Power leaves a bevel gearbox at a flail head's middle and must reach a belt pulley at its left end, at 3,600 rpm. Measured along y from the centre plane, the gearbox has a hollow output of 25 mm bore, keyed 8 mm wide and open on the left at y 84; a flange bearing of 25 mm bore occupies y 426 to 460; and the pulley, bored 25 with an 8 mm keyway, sits from y 460.5 to 518 with its belt at y 496, held on by two set screws, a washer and an M8 screw. The torque is 23 N m in work and 80 N m in a jam, the belt pulls with 1.1 kN, or 2.2 kN in a jam, and 300 are needed a year.

All three neighbours have 25 mm bores, so a plain bar without shoulders will do. It can be sawn from bright C45 and ground, with no turning, and it slides into the gearbox from the left, with bearing and pulley following over its end. A looser bar of 24.96 mm would slide on easily, but that is too loose for the bearing: at 3,600 rpm its ring would work on the shaft and wear it. The seat may be 0.021 mm under 25 at most, and that bar is 0.04 under, so the diameter is 25 h7, 24.979 to 25.000 mm with the phosphate on, which still slides. It is drawn at 24.99 mm, the middle of that range.

The belt pulls 53 mm outside the bearing's middle: 1,100 × 0.053 = 58 N m, or 38 MPa in bending. A jam doubles that to 76 MPa and adds 26 MPa of shear. C45 carries that easily, even at a keyway.

The bar runs from y 20 to 518, so 64 mm of it sits in the gearbox. Two keyways, 32 mm long and 4 deep, are milled in line at y 46 and 494. In a jam the key's flank sees 6,400 N on 24 × 3 mm, 89 MPa.

The outer end is flush with the pulley and tapped M8. Phosphating keeps rust off.

The model, in build123d:

```python
"""Cross shaft. It lies along z, which stands for the brief's y, from the head's centre plane to the left."""

from build123d import *

SHAFT_D = 25
KEY_W = 8
KEY_H = 7
KEY_DEPTH = 4
KEY_L = 32
SLIP = 0.01  # to the middle of 25 h7, measured with the phosphate on
END_THREAD_L = 22
PULLEY_Y = 496
PULLEY_W = 44
PULLEY_END_Y = PULLEY_Y + PULLEY_W / 2
CROSS_SHAFT_Y = (20, PULLEY_END_Y)
CROSS_KEY_Y = (46, PULLEY_Y - 2)


def rod(a, b, d, mode=Mode.ADD):
    """A cylinder from point to point."""
    way = Vector(b) - Vector(a)
    add(Solid.make_cylinder(d / 2, way.length, Plane(a, z_dir=way)), mode=mode)


def key_seat(d, middle, length=KEY_L):
    add(key(length).moved(Pos(d / 2 - KEY_DEPTH, 0, middle)), mode=Mode.SUBTRACT)


def end_thread(z, way):
    rod((0, 0, z), (0, 0, z + way * END_THREAD_L), 8, Mode.SUBTRACT)
    rod((0, 0, z), (0, 0, z + way * (END_THREAD_L + 4)), 6.8, Mode.SUBTRACT)


def key(length):
    """It lies along z, with its underside on x = 0."""
    with BuildPart() as part:
        with BuildSketch(Plane((0, 0, 0), x_dir=(0, 0, 1), z_dir=(1, 0, 0))):
            SlotOverall(length, KEY_W)
        extrude(amount=KEY_H)
    return part.part


d = SHAFT_D
ends = CROSS_SHAFT_Y
keys = CROSS_KEY_Y
tapped = True

with BuildPart() as part:
    rod((0, 0, ends[0]), (0, 0, ends[1]), d - SLIP)
    for middle in keys:
        key_seat(d, middle)
    if tapped:
        end_thread(ends[1], -1)

result = part.part
```
